- Holds 1.0 mL of specimen, stands on a bench and gives a pipette the last drop. Heights are from the bench.
- Screw cap, shut: lower edge at 27.9 mm, to be stopped after 0.1 mm of over-tightening. Right-hand round thread, two starts, pitch 2 mm, 10.5 to 11.5 mm diameter, from 28.5 to 34.1 mm.
- Cap's soft seal: pad 1.0 mm thick, its face at 34.7 mm, to be squeezed 0.2 mm; 9.3 mm bead at 33.7 mm, needing 0.15 mm a side.
- Storage holes: 12.7 to 13.8 mm across, 25 mm deep.
- Rack ribs: three at 120°, for openings 3.0 mm high, 4.1 mm wide at the bench, 1.9 mm at the top, top corners rounded to 0.3 mm.
- Marks every 0.1 mL from 0.5 to 1.0 mL, within 3%.
- 438 N downward in a centrifuge; 95 kPa inside.
- −196 °C in nitrogen vapour, never immersed, to 121 °C in an autoclave with the cap loosened; DMSO, ethanol, bleach.
- 5 million a year.

Autoclave heat and DMSO point to medical polypropylene, and the volume to injection moulding. The seal sets the top: the rim at 34.9 mm sinks 0.2 mm into the pad, and a 9.0 mm bore gives the bead its press. The neck keeps 0.6 mm of wall under a thread of 10.2 to 11.2 mm; that zone is drawn plain at 11.35 mm. A shoulder at 27.8 mm stops the cap.

The barrel tapers from 12.5 to 12.0 mm, so it enters the holes and leaves a one-piece cavity. Inside, a 36° cone gathers the last drop; its tip hangs 1.0 mm above the bench within a skirt 1.0 mm thick at the foot. Three notches fit the rack but leave only about 17 mm² of bearing face: 438 N gives 26 MPa, close to yield, so this needs a spin test. The marks are 0.07 mm deep, less than the barrel's 0.10 mm shrinkage a side, so they release without slides.

The part in OpenSCAD (millimetres):

```openscad
// Tube.

$fn = 96;

DRAFT = 0.5;  // degrees
SLOPE = tan(DRAFT);
EDGE_R = 0.15;
CORNER_R = 0.3;
LEAD_IN = 0.5;  // depth of the bevel in the tube's mouth
BORE_D = 9.0;  // the widest bore that leaves NECK_WALL under the thread's 10.2 mm root
NECK_WALL = 0.6;
THREAD_DEPTH = 0.5;
THREAD_PLAY = 0.3;
NECK_D = BORE_D + 2 * NECK_WALL;
THREAD_D = NECK_D + 2 * THREAD_DEPTH + THREAD_PLAY / 2;
RIM_Z = 34.9;
SHOULDER_Z = 27.8;  // the shoulder, 0.1 under the shut cap, limits the pad's squeeze to 30%
BARREL_D = 12.5;  // cryovial, for holes of 12.7 to 13.8
BARREL_LOW_D = 12.0;
SKIRT_Z = 10.5;
SKIRT_D = 11.85;
FOOT_D = 11.55;
SKIRT_DEPTH = 9.0;
SKIRT_WALL = 1.0;
CROTCH_R = 0.2;
MOUTH_D = 9.2;  // bore at the rim, at the wide end of its bevel
RIM_H = 1.3;  // plain end of the neck, as wide as the thread's root
RIM_R = 0.05;
CONE_ANGLE = 18;
TIP_Z = 1.0;
TIP_R = 2.3;
CONE_WALL = 0.75;
NOTCHES = 3;
NOTCH_H = 3.0;
NOTCH_W = 4.1;
NOTCH_TOP_W = 1.9;
NOTCH_ANGLE = 25;
TICKS = 6;
TICK_Z = 15.8;
TICK_STEP = 1.66;
TICK_ARC = 20;
TICK_DEPTH = 0.07;  // shallower than the barrel shrinks, so that it leaves a one-piece cavity
TICK_R = 0.2;
THREAD_TOP = RIM_Z - RIM_H;

FILLET_STEPS = 6;
TIP_STEPS = 20;
eps = 0.01;

// Arc of radius r that rounds the corner p between its neighbours a and b.
function fillet(a, p, b, r) =
    let (
        u = (a - p) / norm(a - p),
        v = (b - p) / norm(b - p),
        half = acos(u * v) / 2,
        inward = (u + v) / norm(u + v),
        across = (u - v) / norm(u - v),
        centre = p + inward * r / sin(half)
    )
    [for (i = [0 : FILLET_STEPS])
        let (t = (90 - half) * (1 - 2 * i / FILLET_STEPS))
        centre + r * (across * sin(t) - inward * cos(t))];

// Outline through points [x, y, corner radius].
function rounded(points) =
    let (n = len(points), xy = [for (p = points) [p[0], p[1]]])
    [for (i = [0 : n - 1])
        each points[i][2] > 0
            ? fillet(xy[(i + n - 1) % n], xy[i], xy[(i + 1) % n], points[i][2])
            : [xy[i]]];

// Point of the round tip, at an angle from its lowest point.
function tip(r, angle) = [r * sin(angle), TIP_Z + TIP_R - r * cos(angle)];

// Cone, skirt, barrel and neck, around the sample's room:
// a round tip, a cone, the drafted bore and its lead-in
module body() {
    cone = tan(CONE_ANGLE);
    sweep = 90 - CONE_ANGLE;

    end = tip(TIP_R, sweep);
    root = end + [cone, 1] * (SKIRT_DEPTH - end[1]);
    heel = FOOT_D / 2 - SKIRT_WALL;

    bore_r = TIP_R - CONE_WALL;
    bore_end = tip(bore_r, sweep);
    throat = [BORE_D / 2, RIM_Z - LEAD_IN];
    rise = (throat[0] - (throat[1] - bore_end[1]) * SLOPE - bore_end[0]) / (cone - SLOPE);
    knee = bore_end + [cone, 1] * rise;

    rotate_extrude()
        polygon(rounded([
            for (i = [0 : TIP_STEPS])
                let (p = tip(TIP_R, sweep * i / TIP_STEPS)) [p[0], p[1], 0],
            [root[0], root[1], CROTCH_R],
            [heel - SKIRT_DEPTH * SLOPE, SKIRT_DEPTH, CROTCH_R],
            [heel, 0, 0],
            [FOOT_D / 2, 0, EDGE_R],
            [SKIRT_D / 2, SKIRT_Z, 0],
            [BARREL_LOW_D / 2, SKIRT_Z, 0],
            [BARREL_D / 2, SHOULDER_Z, 0],
            [THREAD_D / 2, SHOULDER_Z, EDGE_R],
            [THREAD_D / 2, THREAD_TOP, 0],
            [NECK_D / 2, THREAD_TOP + RIM_H / 4, CORNER_R],
            [NECK_D / 2, RIM_Z, RIM_R],
            [MOUTH_D / 2, RIM_Z, RIM_R],
            [throat[0], throat[1], TIP_R],
            [knee[0], knee[1], TIP_R],
            for (i = [TIP_STEPS : -1 : 0])
                let (p = tip(bore_r, sweep * i / TIP_STEPS)) [p[0], p[1], 0]
        ]));
}

// Rack-locking notches through the skirt
module notches() {
    for (n = [0 : NOTCHES - 1])
        rotate([0, 0, NOTCH_ANGLE + n * 360 / NOTCHES])
            translate([0, -FOOT_D / 3, 0])
                rotate([90, 0, 0])
                    linear_extrude(height = FOOT_D / 3)
                        polygon(rounded([
                            [-NOTCH_W / 2, -eps, 0],
                            [NOTCH_W / 2, -eps, 0],
                            [NOTCH_W / 2, 0, 0],
                            [NOTCH_TOP_W / 2, NOTCH_H, CORNER_R],
                            [-NOTCH_TOP_W / 2, NOTCH_H, CORNER_R],
                            [-NOTCH_W / 2, 0, 0]
                        ]));
}

// Scale lines: shallow, round grooves in the front of the barrel
module scale_lines() {
    taper = (BARREL_D - BARREL_LOW_D) / 2 / (SHOULDER_Z - SKIRT_Z);
    for (n = [0 : TICKS - 1]) {
        z = TICK_Z + n * TICK_STEP;
        rotate([0, 0, -90 - TICK_ARC / 2])
            rotate_extrude(angle = TICK_ARC)
                translate([BARREL_LOW_D / 2 + (z - SKIRT_Z) * taper + TICK_R - TICK_DEPTH, z])
                    circle(r = TICK_R, $fn = 48);
    }
}

difference() {
    body();
    notches();
    scale_lines();
}
```
